- Job: lower of two frame plates in a 10 kg quadcopter. It ties arms, legs, battery bay and camera together.
- Datum: aircraft centre, nose toward -y.
- Arm roots, 33 mm high and 34 mm wide, stand between both plates: M3 at 90 and 99.5 mm out on each 45 degree diagonal, 13.8 mm to either side. A 3 mm peg enters at 100.8 mm.
- Leg sockets: M3 at x ±76.8 and ±95.8, y ±13.
- Posts, M3: (±28, ±106); bay (±52, -85), (±52, 8), (±52, 98).
- Power board: M3 at (±22.5, ±22.5).
- Camera dampers, 5.6 mm necks: (±26, -144), (±26, -118). Camera leads drop at (0, -130).
- Payload socket, M8 bush: (78, 38).
- Room: 151 mm forward, 130 mm rearward, 109 mm sideways, 120 mm on the diagonals.
- The tub round the plate has wells for the cover's screws, 10 mm wide and 11.6 mm at their feet: (±38, ±144), (±96, ±45).
- Antenna, upright on the nose wall just above the plate: (0, -156).
- Load: 45 N up at each rotor, 430 mm out.
- 200 a year.

An arm brings 45 N x 0.335 m = 15 N·m to the middle of its root screws. With the plates' mid-planes 35 mm apart, that is 430 N in the plane of each. Over a 34 mm wide root and 2 mm of thickness this is about 6 MPa, so 2 mm phenolic laminate is enough, and it insulates under the power board.

The plate is flat, so it is routed in one setting with all its holes, which keeps the four arms in line. M3 holes are 3.4 mm. The outline reaches 117 mm along each diagonal, to support the roots, and runs forward in two prongs for the front dampers. Between the prongs it is open, 40 mm wide, for the camera's leads. Two windows of 56 x 52 mm and one of 28 x 40 mm save weight where nothing is screwed on. Outer corners have a 3 mm radius, except the prongs' inner tips, which are square.

CAD program (CadQuery, mm):

```python
"""Lower plate."""

import math
import cadquery as cq

ARM_ANGLES = (-45, 45, 135, 225)    # arms 1 and 3 carry the clockwise rotors
STOP_R = 133                        # middle of the aircraft to a hinge's stop face
PLATE = 2
FLOOR_Z = 321.5                     # underside of the tub
TUB_FLOOR = 1.5
LOWER_Z = FLOOR_Z + TUB_FLOOR       # underside of the lower frame plate
CLEAR_M3 = 3.4
PLATE_R = 117
FRAME_POSTS = [(sx * 28, sy * 106) for sx in (1, -1) for sy in (1, -1)]
BOARD_SCREWS = [(sx * 22.5, sy * 22.5) for sx in (1, -1) for sy in (1, -1)]
PAYLOAD_SOCKET = (78, 38)                   # M8 circular socket, IEC 61076-2-104, beside the bay
ROOT_SCREWS = [(x, s * 13.8) for x in (-43, -33.5) for s in (1, -1)]
LEAD_CLAMP_L = 10
SKID_X, SKID_Z, SPLAY = 195, 16, 19.5
LEG_TOP_X = SKID_X - (LOWER_Z - SKID_Z) * math.tan(math.radians(SPLAY))
LEG_SCREWS = [(sx * 9.5, sy * 13) for sx in (1, -1) for sy in (1, -1)]
BAY_POSTS = [(s * 52, y) for y in (-85, 8, 98) for s in (1, -1)]
GIMBAL_Y = -138
DAMPER_X, DAMPER_YS = 26, (-6, 20)
DAMPERS = [(s * DAMPER_X, y) for s in (1, -1) for y in DAMPER_YS]
DAMPER_NECK = 5.6


def pane(w, h, y=0, radius=8):
    """A cutter for a window with round corners, centred on x = 0."""
    return cq.Workplane("XY").center(0, y).rect(w, h).extrude(PLATE).edges("|Z").fillet(radius)


def on_arm(angle, along, aside=0):
    """A point of the plan, measured along and across an arm."""
    c, s = math.cos(math.radians(angle)), math.sin(math.radians(angle))
    return along * c - aside * s, along * s + aside * c


def all_round(quarter):
    """A plan that is symmetric both ways, from the corners of its quarter at +x, -y."""
    half = quarter + [(x, -y) for x, y in reversed(quarter) if y]
    return half + [(-x, y) for x, y in reversed(half)]


ROOT_HOLES = [on_arm(a, STOP_R + x, y) for a in ARM_ANGLES for x, y in ROOT_SCREWS]
LEG_HOLES = [(s * (LEG_TOP_X + x), y) for s in (1, -1) for x, y in LEG_SCREWS]
DAMPER_HOLES = [(x, GIMBAL_Y + y) for x, y in DAMPERS]
FORK_X = -27
LEAD_CLAMP_X = FORK_X - 0.2 - LEAD_CLAMP_L / 2
PEG_HOLES = [on_arm(a, STOP_R + LEAD_CLAMP_X) for a in ARM_ANGLES]

first = ARM_ANGLES[0]
quarter = [(32, -149.5), (32, -136), (55, -120), on_arm(first, PLATE_R, -21), on_arm(first, PLATE_R, 21), (89, -55), (89, -36), (102, -22)]
plan = [p for p in all_round(quarter) if p[1] < 130]
plate = (
    cq.Workplane("XY")
    .polyline(plan).close()
    .extrude(PLATE)
    .edges("|Z").fillet(3)
    .faces(">Z").workplane(origin=(0, 0, 0))
    .pushPoints(ROOT_HOLES + LEG_HOLES + FRAME_POSTS + BAY_POSTS + BOARD_SCREWS + PEG_HOLES)
    .hole(CLEAR_M3)
    .pushPoints(DAMPER_HOLES).hole(DAMPER_NECK)
    .pushPoints([PAYLOAD_SOCKET]).hole(8.2)
    .cut(pane(56, 52, 66))
    .cut(pane(56, 52, -66))
    .cut(pane(28, 40))
    .cut(pane(40, 60, GIMBAL_Y))  # open toward the nose antenna
)

result = plate
```
